A crawler's head pitches 10° up and down on two hinges. This bracket is the head's half of one hinge; an upright 12 mm plate on the frame is the other.

- Datum: the hinge axis, a 10 mm pin, 28 mm above the head's top plate.
- The upright has a bush flange of 1 mm on each face.
- The top plate has M8 threads 73 and 99 mm ahead of the axis.
- The upright carries both end stops. Nose up, its jaw needs a level face 20 below the axis, 26 ahead. Nose down, its heel needs an upright face 20 ahead, from 22 to 28 below.
- Worst load: 84 N m against the jaw.
- Grit and salt water.
- 80 a year.

The bracket has to straddle the upright and also be its stop, so I mill it in one piece from a 6061 block. Two 12 mm cheeks leave a slot of 14.4 mm: 12 for the upright, 2 for the bush flanges and 0.4 of play. The slot also passes the 13 mm heads of the M8 screws, which go in from above.

The base between the cheeks is 8 mm thick, so its top lies 20 mm below the axis, where the jaw meets it. It is cut off square 20 mm ahead of the axis, and that end is the other stop. 84 N m at 26 mm is 3.2 kN. The base spans only 14.4 mm, and the pin presses on its two holes with 13 MPa.

The cheeks end round, at 21 mm radius about the pin. Two 3 mm holes lie near it in each cheek.

The part in OpenSCAD (millimetres):

```openscad
// Clevis. Drawn about the hinge's axis, with x to the rear and y up; it stands on the head's top plate and straddles the upright.

$fn = 96;

CLEAR_8 = 9; // clearance hole for M8
EDGE = 0.6; // chamfer round milled plates
HINGE_Z = 168;
HINGE_PIN_D = 10;
CLEVIS_WALL = 12;
CLEVIS_SLOT = 14.4;
CLEVIS_NOSE = -111;
CLEVIS_R = 21;
CLEVIS_BASE = 8;
CLEVIS_BASE_END = -20;
CLEVIS_SCREWS = [-99, -73];
CLEVIS_HOLES = [120, 180];
CLEVIS_HOLE_AT = 16;
CLEVIS_HOLE_D = 3;
PLATE_Z = 130;
PLATE_T = 10;
TOP_Z = PLATE_Z + PLATE_T;

eps = 0.01;
low = TOP_Z - HINGE_Z;
width = 2 * CLEVIS_WALL + CLEVIS_SLOT;

function polar(r, degrees) = [r * cos(degrees), r * sin(degrees)];

// A corner of the clevis, chamfered at both faces.
module wheel(x, y, r) {
    translate([x, y, 0]) {
        cylinder(r = r, h = width - 2 * EDGE, center = true);
        cylinder(r = r - EDGE, h = width, center = true);
    }
}

module hole(d) {
    cylinder(d = d, h = width + 2 * eps, center = true);
}

module blind(d, depth) {
    translate([0, 0, -depth - eps])
        cylinder(d = d, h = depth + 2 * eps);
}

difference() {
    hull() {
        wheel(CLEVIS_NOSE + 3, low + 3, 3);
        wheel(-14, low + 10, 10);
        wheel(0, 0, CLEVIS_R);
        wheel(CLEVIS_NOSE + 8, CLEVIS_R - 8, 8);
    }

    // slot for the upright, above the base and through behind it
    translate([1.5 * CLEVIS_NOSE, low + CLEVIS_BASE, -CLEVIS_SLOT / 2])
        cube([-3 * CLEVIS_NOSE, -2 * low, CLEVIS_SLOT]);
    translate([CLEVIS_BASE_END, 2 * low, -CLEVIS_SLOT / 2])
        cube([-CLEVIS_NOSE, -4 * low, CLEVIS_SLOT]);

    hole(HINGE_PIN_D);
    for (turn = CLEVIS_HOLES)
        translate(polar(CLEVIS_HOLE_AT, turn))
            hole(CLEVIS_HOLE_D);

    // screws down into the top plate
    for (x = CLEVIS_SCREWS)
        translate([x, low + CLEVIS_BASE, 0])
            rotate([-90, 0, 0])
                blind(CLEAR_8, CLEVIS_BASE);
}
```
